- This part ties the upright's socket to the foot of a floor lamp and leads the wires through.
- Datum: the foot's top face. The socket stands on it, with a vertical Ø12 hole, 13 mm deep, that opens into the upright.
- Below the datum come a 0.8 mm cover with a Ø16.5 hole, then 5.5 mm of iron with a keyed hole, 16 × 13 mm with 3.5 mm corners.
- Under the iron sit washers 1.5 and 1 mm thick and a thin M12×1 nut, 6 mm high. The part must end at least 12 mm above the bottom card, which is 28.8 mm below the datum.
- A nylon liner, Ø6.9, runs right through. It is pushed in from below, and its barbs spring out to Ø7.8, 1 mm below the part's upper end. A Ø4.4 loom is drawn in from above.
- Loads: 14.5 N·m of overturning on a sole of 12.5 mm radius, and 6 N·m of twist.
- Required: 3,000 a year.

Overturning rocks the socket about its edge, so the stud pulls with 14.5 N·m / 12.5 mm = 1.2 kN. I turn it from S355 bar, which brazes well.

Its upper plug is Ø11.8 × 8 mm and leaves a 0.1 mm braze gap all round. The Ø15.8 collar locates it against the socket's sole. Two flats, 12.8 mm apart, are milled on the collar to take the twist in the keyed hole. The collar is 5.5 mm long and the clamped stack 6.3 mm, so the nut always pulls the stack tight.

The M12×1 end is 10.5 mm long and stands 1.2 mm past the nut. Beside the collar a 2 mm relief, Ø10.6, lets the threading tool run out. With the 7 mm bore, 50 mm² is left there: 24 MPa. A funnel at the upper end leads the loom into the bore and gives the liner's barbs their seat.

The part in FreeCAD (millimetres):

```python
"""Foot stud, drawn upside down: z = 0 is the collar's lower face, 5.5 mm below the foot's top face, and z points to the floor."""

import FreeCAD as App
import Part
from FreeCAD import Vector

WEIGHT_H = 28
KEY_D = 16
KEY_FLATS = 13
KEY_PLAY = 0.2
STUD_HOLE = 12
BRAZE_GAP = 0.2
CORD_BORE = 7
CHAMFER = 0.6
FOOT_D = 12
RELIEF_W, RELIEF_DEPTH, FUNNEL_RIM = 2, 0.7, 1  # thread relief; rim of the funnel in the plug's end
FOOT_STUD = dict(nose_d=FOOT_D, nose_l=10.5, collar_d=KEY_D - KEY_PLAY, collar_l=5.5, plug_d=STUD_HOLE - BRAZE_GAP, plug_l=8)


def fitting(nose_d, nose_l, collar_d, collar_l, plug_d, plug_l):
    """A bored fitting: nose above z = 0, collar and brazing plug below."""
    bore_r = CORD_BORE / 2
    funnel_r = plug_d / 2 - FUNNEL_RIM
    end = -collar_l - plug_l
    profile = [
        (bore_r, end + funnel_r - bore_r),
        (funnel_r, end),
        (plug_d / 2 - CHAMFER, end),
        (plug_d / 2, end + CHAMFER),
        (plug_d / 2, -collar_l),
        (collar_d / 2, -collar_l),
        (collar_d / 2, 0),
        (nose_d / 2, 0),
        (nose_d / 2, nose_l - CHAMFER),
        (nose_d / 2 - CHAMFER, nose_l),
        (bore_r + CHAMFER, nose_l),
        (bore_r, nose_l - CHAMFER),
    ]
    points = [Vector(0, r, z) for r, z in profile]
    face = Part.Face(Part.makePolygon(points + points[:1]))
    return face.revolve(Vector(0, 0, 0), Vector(0, 0, 1), 360)


blank = fitting(**FOOT_STUD)
relief = Part.makeCylinder(FOOT_D, RELIEF_W).cut(Part.makeCylinder(FOOT_D / 2 - RELIEF_DEPTH, RELIEF_W))
flats = Part.makeBox(
    KEY_D, KEY_FLATS - KEY_PLAY, 2 * WEIGHT_H,
    Vector(-KEY_D / 2, -(KEY_FLATS - KEY_PLAY) / 2, -WEIGHT_H),
)

result = blank.cut(relief).common(flats).removeSplitter()
Part.show(result)
```
